The steel rails that carry a draw-out breaker must be earthed to the station. This part is the connection point on each rail.

- Takes the cable lug of an earth lead, with an M8 bolt from outside. No spanner can reach behind the rail.
- Sits on the outer face of the rail's web, midway between two flanges that are 42 apart and stand 15 out from that face.
- The lug may point in any direction, so the flanges must not be in its way.
- Permanent metal-to-metal path to the rail, which is mild steel 3 thick.
- It must bear repeated tightening without turning.
- Indoors, up to 40 °C.
- Two to a breaker, 1000 a year.

With no access behind the rail, the thread has to be in the part itself. The web is only 3 thick, little more than two turns of M8, so a separate boss is welded on. The weld also makes the permanent earth path and keeps the boss from turning.

It is a plain sleeve turned from bar, 22 in diameter and 15 long, tapped M8 right through. The length brings its face level with the flanges' edges. A shorter boss would leave the lug down in the channel, where it could only point along the rail.

The 22 diameter leaves 10 to each flange for welding. With the 1 mm chamfer, the lug gets a flat seat 20 across.

S235 is chosen for the weld. A free-cutting steel would turn faster, but its sulphur and lead spoil welds. The boss is zinc plated with the rail once it is welded on.

CAD program (FreeCAD, mm):

```python
"""Earth boss."""

import FreeCAD as App
import Part
from FreeCAD import Vector

boss = Part.makeCylinder(22 / 2, 15)
top_rim = [e for e in boss.Edges if e.CenterOfMass.z > 14.9]
boss = boss.makeChamfer(1, top_rim)
boss = boss.cut(Part.makeCylinder(8 / 2, 17, Vector(0, 0, -1)))  # tapped for a lug M8

result = boss
Part.show(result)
```
